Each arm of a spraying drone is a 40 mm round tube, and this piece seats the motor on top of it. Six per aircraft, 1,800 a year.

Datum: the rotor's axis where it crosses the tube's axis; x outboard, y sideways, z up.
- The tube ends at x = 4. A lamp with a 40 mm spigot plugs in beyond it, from x = 40 to 48.
- A lower half closes round the tube with M4 screws from below at x = -78 and -8, y = ±26.5.
- The motor's cup, 104 mm in diameter with a flat floor 3.5 mm thick, takes M4 x 10 screws from above at x = -38 and 37, y = ±13. Keep its floor within 30 mm of the tube's axis.
- A cover 39 x 34 mm sits inboard of the cup, with an M3 screw at x = -72.5, y = 0.
- Motor leads leave the tube's open end and rise into the cup through a 20 mm way at x = 22.

The rotor lifts with 274 N and twists with 11.3 N m. Outdoor use, with spray.

Everything here follows one direction, the tube's, so the piece is a length of extruded 6063-T6, sawn at 140 mm, drilled and anodised. The section is half a clamp: a 20 mm radius below, a flat pad on top and an ear at each side. Turned over, it can serve as the lower half too.

Each half stops 0.5 mm short of the middle, so the screws close on the tube and not on each other. The lift acts 43 mm outboard of the screws' middle, so the outer two take most: 274/4 + 274 × 43/(4 × 35) = 153 N each, little for an M4.

The pad lies 25 mm above the axis and is 34 mm wide. That leaves 5 mm of metal over the tube's crown, and 9.8 mm at the cup screws, enough for the 6.5 mm of thread that reaches in. The 20 mm lead hole opens beyond the tube's end, so the tube needs no hole for the leads.

The model, in CadQuery:

```python
"""Motor saddle."""

import cadquery as cq

TUBE_D = 40
CLAMP_FROM, CLAMP_TO, CLAMP_SPLIT, CLAMP_EAR, CLAMP_EAR_Y, PAD_Z, PAD_Y = -92, 48, 0.5, 7, 31, 25, 17
CLAMP_SCREWS = [(x, y) for x in (-78, -8) for y in (-26.5, 26.5)]
CUP_SCREWS = [(x, y) for x in (-38, 37) for y in (-13, 13)]
LEAD_X = 22
LEAD_D = 20
HOOD_X = -72.5


def both(half):
    """An outline from its +x half."""
    return [*half, *[(-p[0], *p[1:]) for p in reversed(half)]]


def clamp():
    """One extrusion gives both halves of the tube clamp."""
    length = CLAMP_TO - CLAMP_FROM
    middle = (CLAMP_FROM + CLAMP_TO) / 2
    # (y, z, corner radius)
    outline = both([(CLAMP_EAR_Y, CLAMP_SPLIT, 0.5), (CLAMP_EAR_Y, CLAMP_EAR, 1), (22.3, CLAMP_EAR, 0.5), (PAD_Y, PAD_Z, 1)])
    plane = cq.Workplane("YZ").workplane(offset=CLAMP_FROM)
    body = plane.polyline([p[:2] for p in outline]).close().extrude(length)
    for y, z, r in outline:
        body = body.edges(cq.selectors.NearestToPointSelector((middle, y, z))).fillet(r)
    tube = cq.Workplane("YZ").workplane(offset=CLAMP_FROM).circle(TUBE_D / 2).extrude(length)
    return body.cut(tube)


result = (
    clamp()
    .copyWorkplane(cq.Workplane("XY", origin=(0, 0, PAD_Z)))
    .pushPoints(CLAMP_SCREWS + CUP_SCREWS)
    .hole(4)  # M4
    .pushPoints([(HOOD_X, 0)])
    .hole(3)  # M3
    .pushPoints([(LEAD_X, 0)])
    .hole(LEAD_D)
)
```
